Under the middle of a television sits a small unit with one push key, a remote-control receiver and a standby lamp. Design its housing.

Datum: the line where the set's underside meets a recess in its back, 45 mm behind the front. The recess is 81 mm wide and 34 mm high, with a vertical floor; screw bosses lie behind it at 30 mm left and right, 21.3 mm up. The underside rises 1 degree toward the back.

The control board, 44 x 17 x 1.2 mm, has screw holes 34 mm apart. Switch and key stand 10.2 mm below it; the key is 7.8 mm across, with a brim of 11 mm, and sits 3 mm behind the board's middle. The board's lead leaves upward and needs 3 mm. Receiver and lamp look forward.

Keep within 18 mm below the underside. The 6 kg set may be stood on this unit. 300,000 a year.

Opal, flame-retardant polycarbonate lets infrared and the lamp's light through its own 2 mm wall, so there is no window to mould and fit. How much infrared it passes must be measured.

The depth follows from the stack: 5 mm for lead and board, 10.2 mm for switch and key, and 0.3 mm so that the key ends short of the face. That makes 15.5 mm, and a set stood on the bulge rests on the wall, not on the key.

The bulge is 160 mm wide, runs out smoothly to both ends and rises forward to the body. Two bosses take the board from above; the key drops first into an 8.6 mm hole that its brim can't pass.

A back plate, 80 mm wide and 2 mm thick, stands up in the recess and takes two screws from behind. Slides in the mould pull those two holes; the rest opens straight up and down.

The model, in FreeCAD:

```python
"""Control cover. One smooth piece of opal polycarbonate: the remote's infrared and the standby lamp shine through its wall."""

from math import cos, radians, sin, tan
import FreeCAD as App
import Part
from FreeCAD import Vector

WIDTH = 732
HEIGHT = 433
OPEN_W, OPEN_H = 700, 394
BORDER = (WIDTH - OPEN_W) / 2
TOP = OPEN_H / 2 + BORDER
BOTTOM = TOP - HEIGHT
DRAFT = 1
PLAY = 0.3
SEAM = 7
CLEAR = 3.5
SMALL_PILOT = 1.7
CONTROL_Z = 45
BULGE_W, BULGE_H, BULGE_END, BULGE_WALL = 160, 15.5, 1.5, 2
BULGE_CURVE = (1, 0.93, 0.72, 0.3, 0)  # its depth, from the middle to each end
BULGE_FLAT, BULGE_RAKE, BULGE_R = 14, 50, 8  # in section: level from the back, then rising forward to the body
BACK_W, BACK_H = 80, 34
CONTROL_SCREWS = [(x, BOTTOM + 22) for x in (-30, 30)]
KEY_HOLE = 17
KEY_DROP = 5
KEY_BOARD_Y = -10
KEY_D = 8
KEY_Y = -7

X_AXIS = Vector(1, 0, 0)
Y_AXIS = Vector(0, 1, 0)
Z_AXIS = Vector(0, 0, 1)


def prism(points, direction):
    return Part.Face(Part.makePolygon(points + points[:1])).extrude(direction)


def block(w, h, r, z, base, draft=DRAFT, at=(0, 0)):
    """A drafted block. Its flat end, w x h with corners of radius r, lies at z, and it spreads toward base."""
    more = abs(z - base) * tan(radians(draft))
    x, y = w / 2 - r, h / 2 - r  # the corners' axes
    along_x = prism([
        Vector(-x, -h / 2, z),
        Vector(-x, h / 2, z),
        Vector(-x, h / 2 + more, base),
        Vector(-x, -h / 2 - more, base),
    ], Vector(2 * x, 0, 0))
    along_y = prism([
        Vector(-w / 2, -y, z),
        Vector(w / 2, -y, z),
        Vector(w / 2 + more, -y, base),
        Vector(-w / 2 - more, -y, base),
    ], Vector(0, 2 * y, 0))
    corners = []
    for i, (cx, cy) in enumerate([(x, y), (-x, y), (-x, -y), (x, -y)]):
        corner = Part.makeCone(r, r + more, base - z, Vector(0, 0, z), Z_AXIS, 90)
        corner.rotate(Vector(0, 0, 0), Z_AXIS, 90 * i)
        corner.translate(Vector(cx, cy, 0))
        corners.append(corner)
    solid = along_x.multiFuse([along_y] + corners).removeSplitter()
    solid.translate(Vector(at[0], at[1], 0))
    return solid


def post(d, z, base, draft=DRAFT, at=(0, 0)):
    more = abs(z - base) * tan(radians(draft))
    return Part.makeCone(d / 2 + more, d / 2, abs(z - base), Vector(at[0], at[1], base), Vector(0, 0, z - base))


def bulge(t):
    """The bulge's outside for t = 0, its room for t = BULGE_WALL: one section, lowered along the curve."""
    rise, fall = BULGE_H + 2, BULGE_H + 1
    half_turn = radians(90 - BULGE_RAKE) / 2
    chin = (t * tan(half_turn) - BULGE_FLAT, t)
    front = (chin[0] - rise * tan(radians(BULGE_RAKE)), t + rise)
    r = BULGE_R - t
    centre = Vector(0, chin[0] + r * tan(half_turn), t + r)
    level_end, middle, rake_end = [
        centre - Vector(0, r * sin(a), r * cos(a)) for a in (0, half_turn, 2 * half_turn)
    ]
    lines = Part.makePolygon([
        level_end,
        Vector(0, 5, t),
        Vector(0, 5, t + rise),
        Vector(0, front[0], front[1]),
        rake_end,
    ])
    section = Part.Wire(lines.Edges + [Part.Arc(rake_end, middle, level_end).toShape()])
    wires = []
    for k in range(-4, 5):
        drop = BULGE_END + (BULGE_H - BULGE_END) * BULGE_CURVE[abs(k)]
        wires.append(section.translated(Vector(k * (BULGE_W + 2) / 8, 0, -drop)))
    spread = 2 * (t + fall * tan(radians(DRAFT)))
    bounds = block(BULGE_W - spread - 6 * t, 2 * CONTROL_Z - spread, 5 - t, -fall, 0, at=(0, BULGE_WALL - CONTROL_Z))
    return Part.makeLoft(wires, True, False, False, 8).common(bounds)


CONTROL_HOLES = [(x, y - BOTTOM - (CONTROL_Z - SEAM) * tan(radians(DRAFT))) for x, y in CONTROL_SCREWS]

part = bulge(0).cut(bulge(BULGE_WALL))

# Back plate, board bosses and key hole
thickness = BULGE_WALL * cos(radians(DRAFT))
plate = prism([
    Vector(-BACK_W / 2, 0, -1),
    Vector(BACK_W / 2, 0, -1),
    Vector(BACK_W / 2 - 1, 0, BACK_H - 1),
    Vector(1 - BACK_W / 2, 0, BACK_H - 1),
], Vector(0, thickness, 0))
top_corners = [e for e in plate.Edges if e.BoundBox.ZMin > BACK_H - 1.5 and e.BoundBox.XLength < 1]
plate = plate.makeFillet(4, top_corners)
for x, z in CONTROL_HOLES:
    plate = plate.cut(Part.makeCylinder(CLEAR / 2, thickness + 2, Vector(x, -1, z), Y_AXIS))
plate.rotate(Vector(0, 0, 0), X_AXIS, -DRAFT)
part = part.fuse(plate).removeSplitter()
for x in (-KEY_HOLE, KEY_HOLE):
    part = part.fuse(post(4.6, -KEY_DROP, -BULGE_H + 1.7, at=(x, KEY_BOARD_Y)))
    part = part.cut(post(SMALL_PILOT, -KEY_DROP - 5.8, -KEY_DROP, 0.5, at=(x, KEY_BOARD_Y)))
part = part.cut(Part.makeCylinder(KEY_D / 2 + PLAY, BULGE_H + 1, Vector(0, KEY_Y, -BULGE_H - 1)))

result = part.removeSplitter()
Part.show(result)
```
